In the drive wheel bearing of a delivery robot, two 6005 ball bearings (25 × 47 × 12 mm) sit in one housing with their outer rings held 13 mm apart by a sleeve of 42 mm bore. A 25 mm axle is then pressed through both with about 2.5 kN, and something must back the outer bearing's inner ring meanwhile, so that the force does not pass through the balls; afterwards it turns with the axle. The inner rings' faces reach to a diameter of 32 mm, and 400 sets are built a year.

The spacer must be exactly as long as the sleeve between the outer rings: shorter, and the balls take the press force; longer, and the bearings are preloaded. So it is turned from 6061-T6 tube, parted off and faced to that sleeve's 13 mm.

Its bore is 25.2 mm, so the axle slides through it and grips only the bearings. Chamfers of 0.5 mm at both mouths lead the axle in, but only if the spacer stands within about 1 mm of the centre. Until the axle holds it, it lies loose and can slip 5.5 mm aside. So a 24.9 mm pin is first put through both bearings and the spacer, and the axle drives it out ahead. An O-ring in a groove near the pin's top grips the outer bearing's bore, or the pin would drop out before the axle comes.

The outside is 31 mm. That stays on the inner ring's 32 mm face and leaves 5.5 mm to the standing sleeve around it. The end face, less its chamfer, has 216 mm², so 2.5 kN presses on it with 12 MPa. Aluminium carries that easily. The spacer hands the force on to the inner bearing's inner ring, which must stand on a tube of 26 mm bore and 31 mm outside, over a hole in the press table that lets the pin out. If the housing is held up instead, the force passes through that bearing's balls.

The part in build123d (millimetres):

```python
"""Inner spacer. Backs the outboard bearing's inner ring while the axle is pressed in, so that no force goes through the balls."""

from build123d import *

BEARING_BORE = 25
BEARING_W = 12
BEARINGS_Z = (3, 28)
AXLE_SHOULDER_D = 31


def outline(points, plane=Plane.XY, radius=0):
    with BuildSketch(plane) as sketch:
        Polygon(*points, align=None)
        if radius:
            fillet(sketch.vertices(), radius)
    return sketch.sketch


def turned(profile):
    """A body of revolution about Z from its (radius, z) outline."""
    with BuildPart() as body:
        revolve(outline(profile, Plane.XZ), Axis.Z)
    return body.part


SPACER_L = BEARINGS_Z[1] - BEARINGS_Z[0] - BEARING_W

bore, outside = BEARING_BORE / 2 + 0.1, AXLE_SHOULDER_D / 2

result = turned([(bore + 0.5, 0), (outside, 0), (outside, SPACER_L), (bore + 0.5, SPACER_L), (bore, SPACER_L - 0.5), (bore, 0.5)])
```
